Each side of a wheeled robot needs a stand that carries one of the two tubes holding up its head.

- Datum: top of the 5 mm chassis plate, under the wheel's axis; x outward from the middle of the tube's foot, y rearward.
- Tube foot: 60 x 60, four M6 on a 42 square centred at y -8, its underside 123 up. A 10 mm bundle of leads passes its centre.
- Below: a 52 mm gearbox on an axis 37.5 up. The tyre starts at x 27, radius 62.5, and in use rises 2 mm or drops 10, which also takes it 3 rearward. The arm that carries the gearbox, and the arm's pivot block, reach forward to y -73.
- Around: the robot's skirt goes on over the stand. Its top lies 72 to 75 up, and the opening in it ends at y -95 and y 82.
- An M6 setting screw presses down on a spring at x 9.5, y -50, with 130 N.
- Plate threads: four M5 at x ±18, y ±91.
- Load from the tube: 8.8 N m fore and aft, or 10 N sideways at 885 above the foot.
- 800 a year, for left and right.

The stand must straddle a gearbox and part of a tyre, so it is a hat-shaped bridge: one strip of 3 mm S235 steel, laser cut, bent four times to a 3 mm inside radius and powder coated.

The legs stand 156 mm apart over their outsides. Their inner faces are 75 mm from the axis: 12.5 clear of the tyre at rest and 9 at its full drop, but only 2 clear of the arm and its pivot block in front. The rear leg stands 4 mm inside the skirt's opening. The top passes 18 mm above the tyre at full rise. Fore and aft, the legs work as a push-pull pair: 8.8 N m over about 0.15 m is 59 N in each. The spring's 130 N pulls the front leg with a further 107 N, so 166 N in all. The top then bends most at the front bolts of the tube's foot: 5.2 N m on the 42.6 x 3 mm that the two holes leave is 81 MPa, a third of the steel's yield point. The 60 mm width matches the tube's foot and braces the stand sideways.

The top takes five M6 press nuts in 8.7 mm holes, since no spanner reaches underneath: four for the tube's foot and one for the setting screw. It also has a 13 mm hole for a cable grommet. The setting screw's hole is cut at both x 9.5 and x -9.5, so one part serves left and right; the nut goes into the outer one, and the other stays empty.

The model, in FreeCAD:

```python
"""Tower. Stands over a wheel's arm and gearbox and carries one of the head's tubes; the wheel spring's screw takes the outer one of two holes.
z = 0 is the floor, 25 below the top of the chassis plate."""

import FreeCAD as App
import Part
from FreeCAD import Vector

SIDES = (-1, 1)
CLEAR = {2: 2.4, 2.5: 2.9, 3: 3.4, 4: 4.5, 5: 5.5, 6: 6.6}  # ISO 273 holes for screws
CORE_Y = -8
THICK = 3
PLATE_Z, PLATE_T = 20, 5
PLATE_TOP = PLATE_Z + PLATE_T
CLINCH = {3: (4.2, 6.3, 1.5), 4: (5.4, 7.9, 2), 5: (6.4, 8.7, 2), 6: (8.7, 11, 4)}  # press nuts: hole, body, height
CORE_FOOT_X = 146
TOWER_W, TOWER_Y, TOWER_TOP, TOWER_TOE, TOWER_SCREW_X, TOWER_SCREW_Y = 60, 78, 148, 100, 18, 91
FOOT_PITCH = 42
GROMMET_HOLE = 13
ARM_X = 143
ARM_T = 25
ARM_MIDDLE = ARM_X + ARM_T / 2
SPRING_Y = -50


def hat(half, top, toe, foot, thickness):
    """The outline of a hat section with sharp bends, from its outer sizes."""
    outer = [(half, top), (half, foot + thickness), (toe, foot + thickness)]
    inner = [(toe, foot), (half - thickness, foot), (half - thickness, top - thickness)]
    right = outer + inner
    return right + [(-y, z) for y, z in right[::-1]]


def bend_edges(shape, corners):
    """The edges along x through the corners (y, z), on both sides of the hat."""
    return [e for e in shape.Edges
            if e.BoundBox.XLength > TOWER_W - 0.1
            and any(abs(abs(e.CenterOfMass.y) - y) < 0.01 and abs(e.CenterOfMass.z - z) < 0.01 for y, z in corners)]


def square_of(pitch, x=0, y=0):
    return [(x + a * pitch / 2, y + b * pitch / 2) for a in SIDES for b in SIDES]


points = [Vector(-TOWER_W / 2, y, z) for y, z in hat(TOWER_Y, TOWER_TOP, TOWER_TOE, PLATE_TOP, THICK)]
section = Part.Face(Part.makePolygon(points + points[:1]))
tower = section.extrude(Vector(TOWER_W, 0, 0))

# bends: inside, then outside
inside = [(TOWER_Y - THICK, TOWER_TOP - THICK), (TOWER_Y, PLATE_TOP + THICK)]
outside = [(TOWER_Y, TOWER_TOP), (TOWER_Y - THICK, PLATE_TOP)]
tower = tower.makeFillet(THICK, bend_edges(tower, inside))
tower = tower.makeFillet(2 * THICK, bend_edges(tower, outside))

# corners of the feet
toes = [e for e in tower.Edges if e.BoundBox.ZLength > THICK - 0.1 and abs(e.CenterOfMass.y) > TOWER_TOE - 0.1]
tower = tower.makeFillet(4, toes)

holes = []
for d, spots in ((CLEAR[5], [(a * TOWER_SCREW_X, b * TOWER_SCREW_Y) for a in SIDES for b in SIDES]), (CLINCH[6][0], square_of(FOOT_PITCH, 0, CORE_Y)),
                 (GROMMET_HOLE, [(0, CORE_Y)]), (CLINCH[6][0], [(side * (ARM_MIDDLE - CORE_FOOT_X), SPRING_Y) for side in SIDES])):
    for x, y in spots:
        holes.append(Part.makeCylinder(d / 2, TOWER_TOP + 1, Vector(x, y, 0)))
tower = tower.cut(holes)

result = tower
Part.show(result)
```
